A robot's battery, up to 30 kg, is pushed in by hand over a sill and must meet a blind-mate connector at the far end. One part on each side carries and steers it.

Datum for one side: x = 0 at the battery's side wall when centred, positive outward; y = 0 at the sill, positive inward; z = 0 on the steel floor plate.

- The battery is a sheet aluminium box, 262 mm wide and 380 mm long; home is y = 45 to 425.
- Its underside must run at z = 6, to suit the connector.
- M4 threads in the floor plate: x = −10.5, y = 40, 220 and 400.
- A bulkhead stands at y = 450. A caster housing reaches to x = 13 near y = 54. Screw heads stand out of the battery's side from z = 38 up.
- Worst load: 245 N on one part at the sill, with the battery drawn out 300 mm.
- No grease. Quantity: 200 a year.

Acetal slides dry on aluminium and is kind to the box's edges. The section is an L: a 6 mm floor strip sets the running height, and a lip 16 mm high steers the side wall with 0.5 mm of play. The lip ends at x = 11.5, so it passes the caster housing by 1.5 mm.

The strip reaches 20.5 mm under the battery, and 17 mm of that bears, as the box's lower edge is bent to an outside radius of 3.5 mm. Even if the 245 N at the sill bears on only 5 mm of its length, the pressure is about 2.9 MPa.

Over the first 55 mm the lip is cut to flare outward by 10 mm. The end's ramp takes off the widest part and leaves about 8 mm of lead-in, so the battery needn't be aimed closely. The end is also ramped at 30 degrees, to lift a battery that arrives low. Both ends are made alike, so the same piece turned round serves the other side.

It is 440 mm long, sawn from flat with its ramps; the rebate, the flares and the countersinks are milled in one set-up. The M4 heads lie 0.3 mm below the sliding face.

CAD program (CadQuery, mm):

```python
"""Battery guide."""

import math
import cadquery as cq

CLEAR = {3: 3.4, 4: 4.5, 5: 5.5, 6: 6.6, 8: 9, 10: 10.5, 12: 13}
SINK = {4: 9, 5: 11.2}
GUIDE_L, GUIDE_T, GUIDE_H, GUIDE_IN, GUIDE_OUT, GUIDE_LEAD, RAMP = 440, 6, 16, 21, 11, (55, 10), 30
GUIDE_HOLES = [(-11, y) for y in (-180, 0, 180)]
GUIDE_SUNK = 0.3


def countersunk(body, points, z, d, sunk=0):
    """For countersunk screws whose heads lie so far under the face."""
    return (
        body.copyWorkplane(cq.Workplane("XY", origin=(0, 0, z)))
        .pushPoints(points)
        .cskHole(CLEAR[d], SINK[d] + 2 * sunk, 90)
    )


def ramped(length, height):
    """Seen from the side: a strip with a ramp at each end."""
    top = length / 2 - height / math.tan(math.radians(RAMP))
    return cq.Workplane("YZ").polyline([(-length / 2, 0), (length / 2, 0), (top, height), (-top, height)]).close()


def make_battery_guide():
    """Both ends are ramped and flared, so one piece serves both sides. The origin is at mid-length on the lip's inner face: x = 0.5, y = 220, z = 0 from the brief's datum."""
    lead, cut = GUIDE_LEAD
    lip = (
        cq.Workplane("XY")
        .polyline([
            (GUIDE_OUT, -GUIDE_L / 2),
            (GUIDE_OUT, GUIDE_L / 2),
            (cut, GUIDE_L / 2),
            (0, GUIDE_L / 2 - lead),
            (0, lead - GUIDE_L / 2),
            (cut, -GUIDE_L / 2),
        ])
        .close()
        .extrude(GUIDE_H)
    )
    guide = (
        cq.Workplane("XY")
        .moveTo((GUIDE_OUT - GUIDE_IN) / 2, 0)
        .rect(GUIDE_IN + GUIDE_OUT, GUIDE_L)
        .extrude(GUIDE_T)
        .union(lip)
        .intersect(ramped(GUIDE_L, GUIDE_H).extrude(GUIDE_IN, both=True))
    )
    return countersunk(guide, GUIDE_HOLES, GUIDE_T, 4, GUIDE_SUNK)


result = make_battery_guide()
```
